Close the tail of a drone's fuselage, 100 a year. x from the middle, y tailward, z from the ground.

Two beam roots end at y 134 and fill x ±44 to ±127, z 473 to 511, with M4 threads at x ±86, z 478 and 506. From x ±93 outward they also reach down to the legs, and from x ±110 a collar swells to y 138 and z 514. Side plates, outer faces at x ±97.5, need covering from y 79 back, between z 512 and 576. Above z 582 the battery's lid reaches back to y 116, lifts out upward, and sheds rain over its edge. Between y 101 and 114 the lid is hollow underneath, up to z 590 across x ±93. The fuselage's rear bulkhead, its back at y 108, rises into that hollow to z 588.5.

Inside stands a power board, 170 x 54 mm, its rear face at y 116 and its centre at z 552; leads reach y 143. It needs air without a fan, but no rain. A push button with a 12 mm barrel and a 14 mm flange belongs at x 0, z 542, facing the tail. Its leads need 25 mm behind the panel. The cover may reach back to y 170.

Warm air rises, so I let it in at the bottom and out near the board's top. Thirteen slots, 3 mm wide, in the floor also drain the tail. Six louvres leave at the back, with about 500 mm² in all. They fall outward at 45° through a panel 6 mm thick. Each is 3.5 mm high and climbs 6 mm on its way in, so rain has no level path.

Where the lid overhangs, the cover steps down to z 582. A lip 4 mm high along the step's front leads rain to the sides instead of onto the board.

Four posts, 12 mm across, stand on the beam roots and take M4 screws with sunk heads. Thin cheeks reach forward over the side plates with 0.4 mm of play. A boss thickens the panel to 3.5 mm round the button.

Laser-sintered PA12 makes louvres, posts and 2 mm walls in one piece without tooling.

The part in FreeCAD (millimetres):

```python
"""Tail cover."""

import FreeCAD as App
import Part
from FreeCAD import Vector

BOOM_Z = 492
BEAM_Y = 121
ROOT_W = 26
ROOT_BOLTS = [(x, z) for x in (50, 86) for z in (-14, 14)]
BAY_X = 94.5
BAY_Y = 102
BULKHEAD_T = 6
FRAME_Y = BAY_Y + BULKHEAD_T
JAMB = [(79, 536), (98, 576)]
WALL, SKIN_X, SEAM = 2, 100, 0.4
TAIL = [(468, (97, 147), (89, 153)), (474, (100, 152), (94, 156)), (516, (100, 152), (94, 156)), (529, (100, 135), (88, 151)),
        (584, (100, 133), (88, 150)), (598.5, (93, 130), (52, 140)), (602, (48, 129), (44, 137))]
TAIL_STEP, TAIL_CHEEK_Z, GUTTER = 582, 511.5, (93, 4)  # half width and height of the lip that leads rain from the step to the sides
LOUVRE_X, LOUVRE_Z, LOUVRE_GAP, LOUVRE_T = (2, 36), (559, 565, 571), 3.5, 6  # they fall outward at 45 degrees through a thick panel
TAIL_INLET = (3, (138, 152))  # in the bottom, where they drain the tail too
BUTTON_AT, BUTTON_BOSS = (0, 151.5, 542), (22, 3.5)  # power button
BUTTON_BARREL = 12
LID = [(-101.5, 606, 605), (116, 601, 598.5)]
PRINT_PLAY = 0.3
CLEAR = {2.5: 2.9, 3: 3.4, 4: 4.5}
SIDES = (1, -1)


def span(xs, ys, zs):
    (x0, x1), (y0, y1), (z0, z1) = sorted(xs), sorted(ys), sorted(zs)
    return Part.makeBox(x1 - x0, y1 - y0, z1 - z0, Vector(x0, y0, z0))


def rod(at, way, d, length):
    return Part.makeCylinder(d / 2, length, Vector(*at), Vector(*way))


def outline(points):
    return Part.makePolygon([Vector(*p) for p in points + points[:1]])


def ruled(wires):
    return Part.makeLoft(wires, True, True)


TAIL_SCREWS = [(s * x, BOOM_Z + z) for s in SIDES for x, z in ROOT_BOLTS[2:]]

front, root_face, lid_end = FRAME_Y + SEAM, BEAM_Y + ROOT_W / 2, LID[1][0] + 1


def level(z, side, back, wall=0):
    half = [(side[0] - wall, front - wall), (side[0] - wall, side[1] - wall / 2), (back[0] - wall / 2, back[1] - wall * 1.1)]
    return outline([(x, y, z) for x, y in half] + [(-x, y, z) for x, y in reversed(half)])


lifts = (WALL, 0.8, -0.8, -0.8, -0.5, -WALL)
hollow = ruled([level(z + lift, side, back, WALL + 0.1) for (z, side, back), lift in zip(TAIL, lifts)])
hollow = hollow.cut(span((-110, 110), (0, lid_end + WALL), (TAIL_STEP - WALL, 620)))

cover = ruled([level(*row) for row in TAIL])
cover = cover.cut(hollow).cut(span((-110, 110), (0, lid_end), (TAIL_STEP, 620)))
for s in SIDES:
    cover = cover.cut(span((s * BAY_X, s * 110), (0, root_face + 1), (440, TAIL_CHEEK_Z)))
    cheek = [(JAMB[0][0], TAIL_CHEEK_Z), (front + 1, TAIL_CHEEK_Z), (front + 1, TAIL_STEP), (JAMB[1][0] + 3, TAIL_STEP), JAMB[0]]
    face = Part.Face(outline([(s * SKIN_X, y, z) for y, z in cheek]))
    cover = cover.fuse(face.extrude(Vector(-s * (WALL + 0.1), 0, 0)))
for x, z in TAIL_SCREWS:
    cover = cover.fuse(rod((x, root_face, z), (0, 1, 0), 12, TAIL[1][2][1] - root_face - 0.5))
    cover = cover.cut(rod((x, root_face, z), (0, 1, 0), CLEAR[4], 4))
    cover = cover.cut(rod((x, root_face + 3, z), (0, 1, 0), 8, 30))
cover = cover.fuse(span((-GUTTER[0], GUTTER[0]), (front, front + WALL), (TAIL_STEP - 1, TAIL_STEP + GUTTER[1])))
back = TAIL[4][2][1]  # air for the power board comes in at the bottom and leaves by the louvres
cover = cover.fuse(span((-LOUVRE_X[1] - WALL, LOUVRE_X[1] + WALL), (back - LOUVRE_T, back - 1),
                        (LOUVRE_Z[0] - WALL, LOUVRE_Z[-1] + LOUVRE_T + LOUVRE_GAP + WALL)))
louvre = [(2, -2), (2, LOUVRE_GAP - 2), (-LOUVRE_T, LOUVRE_T + LOUVRE_GAP), (-LOUVRE_T, LOUVRE_T)]
for s in SIDES:
    for z in LOUVRE_Z:
        face = Part.Face(outline([(s * LOUVRE_X[0], back + dy, z + dz) for dy, dz in louvre]))
        cover = cover.cut(face.extrude(Vector(s * (LOUVRE_X[1] - LOUVRE_X[0]), 0, 0)))
for x in range(-60, 61, 10):
    cover = cover.cut(span((x - TAIL_INLET[0] / 2, x + TAIL_INLET[0] / 2), TAIL_INLET[1], (TAIL[0][0], TAIL[0][0] + WALL)))
cover = cover.fuse(rod(BUTTON_AT, (0, -1, 0), *BUTTON_BOSS))
cover = cover.cut(rod(BUTTON_AT, (0, -1, 0), BUTTON_BARREL + PRINT_PLAY, BUTTON_BOSS[1]))

result = cover.removeSplitter()
Part.show(result)
```
